Two 6801 ball bearings (12 x 21 x 5 mm) share a 21 mm bore at a rover's wheel, and something must hold their outer rings 6 mm apart while a threaded cap clamps the stack. The outer rings' end faces begin at 18.8 mm diameter; everything inside that turns or is shielded. Between the inner rings sits a turning sleeve, 6 mm long and 14.5 mm outside. The stack is assembled on the shaft first and then pushed into the bore as one, so the loose piece must not hang off centre. Twenty a year.

Only the outer rings may be touched, and only over a narrow band near the rim. A plain tube would leave little room to the shields, so each end is recessed 0.5 mm deep out to 19.2 mm, which leaves a land that bears on the ring alone.

It is turned from 6061 bar, bored and parted off, with the second end faced to give the 6 mm length. The outside is 20.95 mm, a slide fit in the 21 mm bore, with a 0.3 mm lead-in at both ends.

The 15 mm bore has a second job. On the shaft it hangs on the 14.5 mm sleeve, so it can sag by only 0.25 mm, and the lead-in picks it up as the stack goes in. Once home it stands 0.25 mm clear of the sleeve all round. Both ends are alike, so it can't go in wrongly.

The model, in build123d:

```python
"""Outer spacer."""

from build123d import *

SPACER_L = 6
OUTER_SPACER = (15, 20.95)
SPACER_RECESS_D, SPACER_RECESS, SPACER_LEAD_IN = 19.2, 0.5, 0.3  # it touches the bearings' outer rings only


def rounded(points):
    """A face through (x, y) or (x, y, corner radius) points."""
    with BuildSketch(mode=Mode.PRIVATE) as face:
        with BuildLine():
            Polyline(*[p[:2] for p in points], close=True)
        make_face()
        for x, y, r in (p for p in points if len(p) == 3):
            fillet(face.vertices().sort_by_distance((x, y, 0))[0], r)
    return face.sketch


def half_section(points):
    """A face of (radius, z) points, to revolve about z."""
    return Plane.XZ * rounded(points)


(bore, r), recess = (d / 2 for d in OUTER_SPACER), SPACER_RECESS_D / 2
end = [(bore, SPACER_RECESS), (recess, SPACER_RECESS), (recess, 0), (r - SPACER_LEAD_IN, 0), (r, SPACER_LEAD_IN)]
with BuildPart() as spacer:
    revolve(half_section([*end, *[(x, SPACER_L - z) for x, z in reversed(end)]]), Axis.Z)

result = spacer.part
```
